A mechanic turns the engine on our stand with a cross handle at the back. Design the bar, without its grips.

The datum is the turning axis. The bar passes through a 20 mm cross hole in a spindle 57.15 mm across, and slides freely until a grip meets the spindle. The soft grips have an 18 mm bore and cover the last 97 mm of each end. A bead inside, 2.8 mm wide, sits 4.5 mm from the bar's end and should snap into it. Each grip adds 3 mm beyond the end. Slid fully to one side, the handle must not stick out more than 330 mm from the axis.

A common engine takes about 30 N m to turn, the heaviest 100 N m, perhaps with one hand. 3,000 a year, painted black.

The 20 mm hole calls for a 19.05 mm bar with room for paint. I take S355 tube with a 3 mm wall: if one hand gives the whole 100 N m, it sees at most 190 MPa.

Length is a trade between leverage and reach. At 438 mm the middles of the grips are 344 mm apart, so a common engine needs about 87 N from each hand and the heaviest about 290 N. Slid fully across, the handle reaches 315 mm, inside the 330 mm limit.

The grips are 1 mm tight and hold mainly by their stretch. A shallow groove near each end, 3 mm wide and turned down to 18 mm diameter, catches the bead, yet lets a grip be pushed off when the bar has to come out. A 1 mm chamfer on the ends starts the grips.

Sawing and one turning operation on each end finish it.

CAD program (CadQuery, mm):

```python
"""Handle."""

import cadquery as cq

HANDLE_D = 19.05
HANDLE_WALL = 3
HANDLE_L = 438
HANDLE_LEAD = 1
GROOVE_W = 3
GROOVE_D = 18
GROOVE_AT = 4.5

handle = (
    cq.Workplane("XY", origin=(0, 0, -HANDLE_L / 2))
    .circle(HANDLE_D / 2)
    .circle(HANDLE_D / 2 - HANDLE_WALL)
    .extrude(HANDLE_L)
    .faces("|Z")
    .edges(cq.selectors.RadiusNthSelector(-1))
    .chamfer(HANDLE_LEAD)
)

grooves = (
    cq.Workplane("XZ")
    .pushPoints(
        [
            ((GROOVE_D + HANDLE_WALL) / 2, side * (HANDLE_L / 2 - GROOVE_AT))
            for side in (-1, 1)
        ]
    )
    .rect(HANDLE_WALL, GROOVE_W)
    .revolve(360, (0, 0, 0), (0, 1, 0))
)

result = handle.cut(grooves)
```
